Each drive wheel of a small robot slides up and down in ball bushings on two upright guide rods. A block at the bottom and one at the top hold the rod ends in line. One design should serve both places; 1,200 are needed a year.

From the block's centre, y along the line of the rods:
- Rods: 12 mm ground shaft at y = ±32. They run through to the plate behind the block, where an M6 screw holds each.
- The block is fixed to that plate by M5 screws at y = ±12.
- At the bottom, a 4 mm hex key must pass at x = ±7, y = 0.
- At the top, spring seats of 28 mm diameter bear on the block, centred on the rods, with 90 N each.
- Side load at a rod end: 200 N.
- Room: 18 mm to either side in x, 100 mm long, 10 mm thick.

Two ball bushings run on these rods and bind if the rods aren't parallel, so the spacing of the bores matters most. The block is milled from aluminium, with its outline and all six holes cut in one set-up, then turned over and faced to 8 mm.

The rod bores are 12.02 mm, close enough to locate a ground shaft that still slides in by hand. A 0.5 mm chamfer leads it in. At 200 N the pressure in a bore is 200/(12 x 8) = 2.1 MPa, so 8 mm is ample, and a thicker block would take wheel travel.

The 28 mm width matches the spring seats. At 88 mm long, it leaves 6 mm of metal beyond each bore; the seats overhang the ends by 2 mm. Two 6 mm holes pass the hex key, and the two M5 holes are tapped so that the screws come in through the plate.

The model, in CadQuery:

```python
"""End block."""

import cadquery as cq

EDGE = 0.5
ROD_Y = 32
ROD_D = 12
ROD_SEAT = ROD_D + 0.02
BLOCK, BLOCK_R, BLOCK_SCREW_Y = (28, 88, 8), 4, 12
SET_SCREW_X = 7
KEY_HOLE = 6

block = (
    cq.Workplane("XY")
    .box(*BLOCK, centered=(True, True, False))
    .edges("|Z")
    .fillet(BLOCK_R)
    .faces(">Z")
    .workplane(origin=(0, 0, BLOCK[2]))
    .tag("top")
    .pushPoints([(0, -BLOCK_SCREW_Y), (0, BLOCK_SCREW_Y)])
    .hole(5)
    .workplaneFromTagged("top")
    .pushPoints([(-SET_SCREW_X, 0), (SET_SCREW_X, 0)])
    .hole(KEY_HOLE)
    .workplaneFromTagged("top")
    .pushPoints([(0, -ROD_Y), (0, ROD_Y)])
    .cskHole(ROD_SEAT, ROD_SEAT + 2 * EDGE, 90)
)

result = block
```
